- Separates the 240 V secondary of a transformer coil from the 480 V primary wound over it.
- Datum: the coil's axis and lower end. Sizes in mm.
- Inside: the secondary, 96 wide and 165 deep, from z 10 to 206. It touches this part at the sides. At front and back a 10 mm air duct must stay open.
- Four upright sticks, 216 high, stand at the secondary's corners. Their round heads, 8 across, lie within an outline of 96 × 185 and carry this part.
- Outside: the primary is wound directly on it under tension, also from z 10 to 206. Collars, 10 high, fill the ends of both windings.
- Leads, at the front: the primary's start, 6 × 1.8, rises against this part's outer face through a gap in the upper collar. The secondary's finish, 10 × 3, rises in the duct, against the secondary. Both pass this part's upper edge, and are sleeved from 1 above it.
- Impulse level: 10 kV.
- Hottest spot: about 200 °C, an estimate still to be tested. Insulation class 220 °C.
- Three coils per transformer, 1,200 a year.

At the coil's sides no air duct parts the two windings, so they need solid insulation with no open seam. I wind it in place from aramid paper, four turns of 0.25, which suits class 220. A flaw or an end in one turn is covered by the other three.

The total is 1 mm. An impulse of 10 kV then puts 10 kV/mm on it, which sound aramid paper withstands. Each further millimetre would widen the coil by 2.

The inside is 96 × 185. The paper lies on the secondary's sides, and runs straight from stick to stick across front and back, so both ducts keep their 10 mm. Its inner corners have a radius of 4, from the sticks' round heads, and the primary's strip follows them without a sharp fold.

The barrier is 216 high, 10 more than the windings at each end. From winding to winding, a discharge over its edge would have to travel 10 up and 10 down, past the collars. The leads shorten that way at the front: just above the upper edge, the primary's start and the secondary's finish pass 8 apart, which makes 1.25 kV/mm at 10 kV. The barrier doesn't part them there, so the air and their sleeving must hold the impulse.

The model, in CadQuery:

```python
"""Barrier."""

import cadquery as cq

COIL_H = 216
DUCT = 10
BORE_W, BORE_D, BORE_R = 62, 111, 2
LAYERS = {  # from the limb outward: the duct under the layer, and its build
    "tube": (0, 2),
    "LV inner": (0, 7.5),  # two layers
    "LV outer": (DUCT, 7.5),  # two layers
    "barrier": (DUCT, 1),
    "HV inner": (0, 9.5),  # four layers
    "HV outer": (DUCT, 7),  # three layers; the last runs downward, and is tapped at every fifth turn from the 70th
}
STICK_W = 8


def layer(name):
    """Width, depth and corner radius of a coil layer's inside and of its outside."""
    w, d, r = BORE_W, BORE_D, BORE_R
    for key, (duct, build) in LAYERS.items():
        if duct:
            r = STICK_W / 2  # it turns round the heads of the sticks
        inside = (w, d + 2 * duct, r)
        w, d, r = w + 2 * build, d + 2 * (duct + build), r + build
        if key == name:
            return inside, (w, d, r)


def rounded_block(w, d, r):
    """A block of the coil's height with rounded upright edges."""
    return cq.Workplane("XY").rect(w, d).extrude(height).edges("|Z").fillet(r)


name = "barrier"
height = COIL_H

inside, outside = layer(name)
ring = rounded_block(*outside).cut(rounded_block(*inside))

result = ring
```
